A barbecue trolley needs a soft, puncture-proof tyre for each wheel, quiet on paving and with some grip on wet grass. The wheel's plastic rim is 86 mm in diameter and 40 mm wide over its lips, with a ridge 2.5 mm high and 3 mm wide round its middle. The outer diameter must be 140 mm, because the stand is level only at that axle height. Each tyre carries 135 N standing and knocks against kerbs; 40,000 are needed a year.

An air tyre can go flat, and solid rubber would be heavy at this thickness. I use foam, foamed straight onto the hub in a shut mould. It fills the space round the rim's ridge, which locks it sideways, and no separate fitting step is needed.

Between the 86 mm rim and the 140 mm tread there are 27 mm of foam to take up kerbs. The tyre is 38 mm wide, so the rim's lips stand 1 mm proud on each side and guard its edges. The shoulders are rounded to 9 mm.

Paving and grass ask for different treads. A plain rib about 7 mm wide runs round the middle, nearly 1 mm proud, and rolls quietly on hard ground. On each side, 44 grooves of 3.2 mm leave blocks that bite when the wheel sinks into grass. The two rows are staggered by half a pitch, so that blocks don't meet the ground in pairs.

CAD program (CadQuery, mm):

```python
"""Tyre."""

import cadquery as cq

WHEEL_D = 140
WHEEL_W = 38
RIM_D = 86
LUGS = 44
RIM_KEY = 2.5

r, half, rim = WHEEL_D / 2, WHEEL_W / 2, RIM_D / 2
groove = (
    cq.Workplane("XZ", origin=(0, 1.6, 0))
    .polyline([(r - 2.8, 5), (r + 1, 5), (r + 1, half + 1), (r - 11, half + 1), (r - 11, half - 1.5), (r - 6.2, half - 3.5), (r - 3.4, half - 8)])
    .close()
    .extrude(3.2)
)

side = [(rim + RIM_KEY, 1.2), (rim, 1.5), (rim - 0.4, half), (r - 15, half), (r - 14, half - 0.8), (r - 13, half), (r - 1.6, half)]
side += [(r - 1, 4), (r - 0.1, 3.4)]
section = (
    cq.Sketch()
    .polygon([*side, (r, 0), *[(x, -z) for x, z in reversed(side)], side[0]])
    .vertices(">(1,1,0) or >(1,-1,0)")
    .fillet(9)
)
tyre = cq.Workplane("XZ").placeSketch(section).revolve(360, (0, 0, 0), (0, 1, 0))

# the two rows of tread are staggered
for start, lug in ((0, groove.val()), (180 / LUGS, groove.mirror("XY").val())):
    row = cq.Workplane("XY").polarArray(0, start, 360, LUGS).eachpoint(lambda loc: lug.moved(loc))
    tyre = tyre.cut(row)

result = tyre
```
